A shaft in the robot's elbow needs its outer end held. Design the cap that carries the last bearing and closes the joint against water.

Zero is the outer face of the arm's cover, a bare 3 mm aluminium plate, on the shaft's axis. The cover has a 24 mm hole there and four M3 threads on a 48 mm circle. The shaft is 12 mm and ends 5 mm outside zero. Its bearing is a sealed 6801 (12 x 21 x 5 mm), which lies from 0 to 5 mm; the inner ring is 15 mm across. The shaft's position comes from another bearing deep in the arm, and the cover's threads may be 0.1 or 0.2 mm off it.

A chain loads the bearing with up to about 200 N, at slow speed. Mechanics want to add grease without taking the cap off. The spot gets knocked and hosed. We need 12 a year.

The load is small: 200 N on 21 x 5 mm is 2 MPa. So fit and weather matter more than strength. I turn the cap from aluminium 6061-T6 bar, which bears 2 MPa easily and, like the cover, needs no paint or plating. Phosphor bronze would stand the weather too, but it makes the bare aluminium cover corrode wherever water joins the two.

The bearing's seat is 5 mm deep and 0.012 mm under 21 mm, for a light press. Behind it a recess of 16 mm diameter, 2 mm deep, keeps the turning inner ring and the shaft's end clear, and holds grease. An M5 hole on the axis leads into it and takes a plug. As the bearing is sealed, grease from there would stop at its outer seal. So the seal on the recess's side is lifted out before the bearing is pressed in, and grease reaches the balls through the 0.5 mm gap round the inner ring. The seal on the arm's side stays in.

The flange is 62 mm across and 5 mm thick, so it covers the cover's hole widely and has room for sealant. Its four holes are 3.4 mm. The M3 screws leave 0.2 mm of play each way, so the shaft centres the cap before they are tightened. The outside rises to 12 mm height in steps: an upright edge of 3.5 mm with a chamfer, a cone at 59 degrees to the cover from 5 to 10 mm, and a 2 mm boss for the plug. The cone turns some knocks aside, but obstacles can catch on the edge and the boss.

CAD program (FreeCAD, mm):

```python
"""Elbow cap, turned from aluminium 6061-T6 bar."""

import math
import FreeCAD as App
import Part
from FreeCAD import Vector

ELBOW_CAP = 62
CAP_PCD = 48
CAP_H = {"Elbow cap": 12, "Wrist cap": 17}
CLEAR = {2.5: 2.9, 3: 3.4, 4: 4.5, 5: 5.5, 6: 6.6, 8: 9, 10: 11}  # ISO 273
TIGHT = 0.012


def polar(r, angle):
    return (r * math.cos(math.radians(angle)), r * math.sin(math.radians(angle)))


def ring(pcd, count, start=0):
    return [polar(pcd / 2, start + k * 360 / count) for k in range(count)]


def spun(*points):
    """The solid of a half section (r, z) about z."""
    corners = [Vector(r, 0, z) for r, z in points]
    face = Part.Face(Part.makePolygon(corners + corners[:1]))
    return face.revolve(Vector(0, 0, 0), Vector(0, 0, 1), 360)


def top(z, points=((0, 0),)):
    return [Vector(x, y, z) for x, y in points]


def holes(d, depth, places):
    return [Part.makeCylinder(d / 2, depth, place, Vector(0, 0, -1)) for place in places]


d = ELBOW_CAP
height = CAP_H["Elbow cap"]

part = spun((0, height), (0, 7), (8, 7), (8, 5), ((21 - TIGHT) / 2, 5), ((21 - TIGHT) / 2, 0.4), (10.9, 0), (d / 2, 0), (d / 2, 3.5), (d / 2 - 1.5, 5), (19, 5), (16, height - 2), (7, height - 2), (6, height))
part = part.cut(holes(5, height - 7, top(height)))  # for the grease plug; the bearing goes in without its seal on this side
part = part.cut(holes(CLEAR[3], 5, top(5, ring(CAP_PCD, 4, 45))))

result = part
Part.show(result)
```
